A polishing spindle sits to one side of a robot's force sensor, and something has to join the two. Take the sensor's axis as the origin.

The sensor is 88 mm across and 24 mm long, with four M6 threads at x ±32, y ±12. The spindle's clamp stands on the other side of your piece. Its foot is 60 mm wide in x and 38.1 in y, centred at y = 70, with two M8 threads at x ±18. Those screws go in from the sensor's side.

The tool presses with up to 80 N, in the worst case along the sensor's axis at y = 267. Clamp and spindle weigh about 7 kg, centred near y = 90. Keep within y = 100. Coolant gets everywhere. We build 12 a year.

Two flat faces and six holes ask for a flat plate. It is 9.53 mm aluminium, laser cut, with the holes drilled in a jig.

It is 84 mm wide and runs from y = -27 to 89, where it ends flush with the clamp's foot. That leaves 15 mm behind the rear sensor screws. The M8 heads lie under the overhang at y = 70, well clear of the sensor's 44 mm radius, so a key reaches them.

The weakest section is through the front pair of sensor holes. There the moment is 80 x 0.255 + 7 x 9.81 x 0.078 = 26 N m. The remaining width is 70.8 mm, which gives 70.8 x 9.53² / 6 = 1,070 mm³ and 24 MPa. The holes are 6.6 and 9 mm, plain clearance.

CAD program (build123d, mm):

```python
"""Head plate."""

from build123d import *

CLEAR = {3: 3.4, 4: 4.5, 5: 5.5, 6: 6.6, 8: 9, 10: 11, 12: 13.5, 16: 17.5}
CELL_BOLTS = [(x, y) for x in (-32, 32) for y in (-12, 12)]
HEAD_PLATE, CLAMP_ASIDE, CLAMP_FEET = (84, 116, 9.53), 70, [(-18, 0), (18, 0)]
CLAMP_WIDE = 38.1
DOWN = (Align.CENTER, Align.CENTER, Align.MAX)
CUT = Mode.SUBTRACT
HERE = Location()


def spots(face, points, z=0):
    return [face * Pos(x, y, z) for x, y in points]


def holes(places, d, depth, over=0):
    """Holes that go down from each place."""
    with Locations(*[place * Pos(0, 0, over) for place in places]):
        Cylinder(d / 2, depth + over, align=DOWN, mode=CUT)


def slab(sketch, z0, z1, at=HERE, mode=Mode.ADD):
    """A sketch, extruded between two heights of a place."""
    add(Solid.extrude((at * Pos(0, 0, z0)) * sketch.face(), Plane(at).z_dir * (z1 - z0)), mode=mode)


def outline(points, r=0):
    with BuildSketch(mode=Mode.PRIVATE) as sketch:
        Polygon(*points, align=None)
        if r:
            fillet(sketch.vertices(), r)
    return sketch.sketch


def oblong(a, b, r=0):
    return outline([(-a / 2, -b / 2), (a / 2, -b / 2), (a / 2, b / 2), (-a / 2, b / 2)], r)


a, b, thick = HEAD_PLATE
with BuildPart() as plate:
    slab(Pos(0, CLAMP_ASIDE + CLAMP_WIDE / 2 - b / 2) * oblong(a, b, 6), 0, thick)
    holes(spots(HERE, CELL_BOLTS, thick), CLEAR[6], thick)
    holes(spots(Pos(0, CLAMP_ASIDE), CLAMP_FEET, thick), CLEAR[8], thick)

result = plate.part
```
